Behind a panel, this clip keeps a fibre coupler from being pulled out forwards by 33 N on its cable, shared between two sides, in air of up to 95% humidity. It sits in a groove round a 13 × 9.4 mm plastic body, from y = -7.3 to -1.5 mm (y from the coupler's middle), with side floors 12.64 apart, a bottom floor 4.4 below the axis and, at each top corner, a slot that reaches in to 5.47 from the centre line, over an R0.75 edge and under a roof 4.05 above the axis. The body is pushed through cutouts 13.1 to 13.46 wide until a stop at y = -1.5 meets sheet 1.5 to 1.6 thick; the clip must then catch by itself and release to two fingers, on 200,000 couplers a year.

Only 0.18 mm lies between the groove's side floors and the body's outline, so the clip is 0.18 mm strip. Stainless 301 gives spring temper without plating, and a progressive die suits the volume.

The strip forms a U, 5.7 mm long in the 5.8 mm groove. Its top edges turn in through 75 degrees and hook into the slots, so it can't drop off the body. All bends have an inner radius of 0.75 mm, about four thicknesses.

Each side has a window with a tongue 3.1 mm high, rooted at the end away from the stop. It slopes out at 17 degrees and turns back by only 10 near its tip, so that it can still lie nearly flat as the panel passes. It stands out 0.66 mm, which before fitting overlaps the widest cutout by 0.43 mm a side when centred. But that cutout presses the tip in by the same 0.43 mm, and the smallest by 0.61, while 2.55 mm of this strip, yielding at about 1,100 MPa, springs back only some 1,100 × 2.55² / (190,000 × 0.18) = 0.2 mm. So the tongue takes a set as it goes in: it catches about 0.2 mm a side, and a coupler once taken out must be replaced, not refitted. The tip ends at y = -3.4, leaving 1.9 mm for the sheet. Each tongue takes 16.5 N as a strut. In the widest cutout the body can shift 0.23 mm sideways and hang on one tongue, where 33 N at 0.44 mm from the root's line bends the strip to about 870 MPa, still below yield. A tongue's grip on a smooth panel needs a test, at 33 N and after it has been through a cutout.

The part in FreeCAD (millimetres):

```python
"""Panel clip."""

import math

import FreeCAD as App
import Part
from FreeCAD import Vector

WIDTH = 13
HEIGHT = 9.4
RIB_LENGTH = 3
GROOVE_LENGTH, GROOVE_DEPTH = 5.8, 0.18
GROOVE_UNDER = 0.3  # its depth across the underside
STRIP = 0.18
WINDOW_Y, WINDOW_Z, WINDOW_LENGTH, WINDOW_HEIGHT, WINDOW_R = -6.4, -0.6, 4.2, 5.1, 0.45
TONGUE_HEIGHT, TONGUE_ANGLE, TONGUE_SLOPE, TONGUE_LAND, TONGUE_R = 3.1, 17, 1.9, 0.35, 0.3
KNEE_ANGLE = 10
BEND_R, CORNER_R, CLIP_PLAY = 0.75, 0.15, 0.05
LIP_Z = 3
LIP_ANGLE = 75
LIP_FLAT = 0.2
GROOVE_X, GROOVE_Z = WIDTH / 2 - GROOVE_DEPTH, GROOVE_UNDER - HEIGHT / 2
CLIP_Y, CLIP_WIDTH = -(RIB_LENGTH + GROOVE_LENGTH) / 2, GROOVE_LENGTH - 2 * CLIP_PLAY
TONGUE_Y = WINDOW_Y + WINDOW_R


def lip_line(out):
    """The ends of the lip's bend and of its flat; out is measured from the clip's inner face."""
    a = math.radians(LIP_ANGLE)
    x = GROOVE_X - BEND_R + (BEND_R + out) * math.cos(a)
    z = LIP_Z + (BEND_R + out) * math.sin(a)
    return Vector(x, 0, z), Vector(x - LIP_FLAT * math.sin(a), 0, z + LIP_FLAT * math.cos(a))


def clip_line(out):
    """Points along the clip, from its middle to the bent-in edge; out is measured from its inner face."""
    return [
        Vector(0, 0, GROOVE_Z - out),
        Vector(GROOVE_X - BEND_R, 0, GROOVE_Z - out),
        Vector(GROOVE_X + out, 0, GROOVE_Z + BEND_R),
        Vector(GROOVE_X + out, 0, LIP_Z),
        *lip_line(out),
    ]


def tongue_line(out):
    """Points along a tongue, from its root over the knee to its tip; out is measured from the strip's middle."""
    r = BEND_R + STRIP / 2
    lean, land = math.radians(TONGUE_ANGLE), math.radians(TONGUE_ANGLE - KNEE_ANGLE)
    stations = [
        (GROOVE_X + STRIP / 2 + r * (1 - math.cos(a)), TONGUE_Y + r * math.sin(a), a)
        for a in (0, lean / 2, lean)
    ]
    x, y, _ = stations[-1]
    x, y = x + TONGUE_SLOPE * math.sin(lean), y + TONGUE_SLOPE * math.cos(lean)
    stations += [
        (x + r * (math.cos(a) - math.cos(lean)), y + r * (math.sin(lean) - math.sin(a)), a)
        for a in (lean, (lean + land) / 2, land)
    ]
    x, y, _ = stations[-1]
    x, y = x + TONGUE_LAND * math.sin(land), y + TONGUE_LAND * math.cos(land)
    stations.append((x, y, land))
    return [Vector(x + out * math.cos(a), y - out * math.sin(a), 0) for x, y, a in stations]


def across_strip(edge):
    return isinstance(edge.Curve, Part.Line) and edge.Length < 1.1 * STRIP


def bend(start, end, centre):
    """An arc of less than half a turn about centre."""
    middle = (start + end) * 0.5 - centre
    middle.normalize()
    return Part.Arc(start, centre + middle * start.distanceToPoint(centre), end)


def make_face(curves):
    return Part.Face(Part.Wire([curve.toShape() for curve in curves]))


# Half of the clip's U, from its middle to the bent-in edge
inner, outer = clip_line(0), clip_line(STRIP)
corner_centre = Vector(GROOVE_X - BEND_R, 0, GROOVE_Z + BEND_R)
lip_centre = Vector(GROOVE_X - BEND_R, 0, LIP_Z)
clip = make_face([
    Part.LineSegment(inner[0], inner[1]),
    bend(inner[1], inner[2], corner_centre),
    Part.LineSegment(inner[2], inner[3]),
    bend(inner[3], inner[4], lip_centre),
    Part.LineSegment(inner[4], inner[5]),
    Part.LineSegment(inner[5], outer[5]),
    Part.LineSegment(outer[5], outer[4]),
    bend(outer[4], outer[3], lip_centre),
    Part.LineSegment(outer[3], outer[2]),
    bend(outer[2], outer[1], corner_centre),
    Part.LineSegment(outer[1], outer[0]),
    Part.LineSegment(outer[0], inner[0]),
]).extrude(Vector(0, CLIP_WIDTH, 0))
clip.translate(Vector(0, CLIP_Y - CLIP_WIDTH / 2, 0))
clip = clip.makeFillet(
    CORNER_R, [e for e in clip.Edges if across_strip(e) and e.CenterOfMass.z > LIP_Z]
)

# Window, with a round relief on each side of the tongue's root
points = [
    Vector(0, WINDOW_LENGTH, 0),
    Vector(0, WINDOW_LENGTH, WINDOW_HEIGHT / 2 - WINDOW_R),
    Vector(0, WINDOW_LENGTH - WINDOW_R, WINDOW_HEIGHT / 2),
    Vector(0, WINDOW_R, WINDOW_HEIGHT / 2),
    Vector(0, 0, WINDOW_HEIGHT / 2 - WINDOW_R),
    Vector(0, 0, TONGUE_HEIGHT / 2 + WINDOW_R),
    Vector(0, WINDOW_R, TONGUE_HEIGHT / 2),
    Vector(0, WINDOW_R, 0),
]
window = make_face([
    Part.LineSegment(points[0], points[1]),
    bend(points[1], points[2], Vector(0, WINDOW_LENGTH - WINDOW_R, WINDOW_HEIGHT / 2 - WINDOW_R)),
    Part.LineSegment(points[2], points[3]),
    bend(points[3], points[4], Vector(0, WINDOW_R, WINDOW_HEIGHT / 2 - WINDOW_R)),
    Part.LineSegment(points[4], points[5]),
    bend(points[5], points[6], Vector(0, WINDOW_R, TONGUE_HEIGHT / 2 + WINDOW_R)),
    Part.LineSegment(points[6], points[7]),
    Part.LineSegment(points[7], points[0]),
]).extrude(Vector(WIDTH, 0, 0))
window = window.fuse(window.mirror(Vector(0, 0, 0), Vector(0, 0, 1))).removeSplitter()
window.translate(Vector(0, WINDOW_Y, WINDOW_Z))
clip = clip.cut(window)

# Tongue
near, far = tongue_line(-STRIP / 2), tongue_line(STRIP / 2)
tongue = make_face([
    Part.Arc(near[0], near[1], near[2]),
    Part.LineSegment(near[2], near[3]),
    Part.Arc(near[3], near[4], near[5]),
    Part.LineSegment(near[5], near[6]),
    Part.LineSegment(near[6], far[6]),
    Part.LineSegment(far[6], far[5]),
    Part.Arc(far[5], far[4], far[3]),
    Part.LineSegment(far[3], far[2]),
    Part.Arc(far[2], far[1], far[0]),
    Part.LineSegment(far[0], near[0]),
]).extrude(Vector(0, 0, TONGUE_HEIGHT))
tongue.translate(Vector(0, 0, WINDOW_Z - TONGUE_HEIGHT / 2))
tongue = tongue.makeFillet(
    TONGUE_R,
    [e for e in tongue.Edges if across_strip(e) and e.CenterOfMass.x > GROOVE_X + STRIP],
)
clip = clip.fuse(tongue).removeSplitter()

result = clip.fuse(clip.mirror(Vector(0, 0, 0), Vector(1, 0, 0))).removeSplitter()
Part.show(result)
```
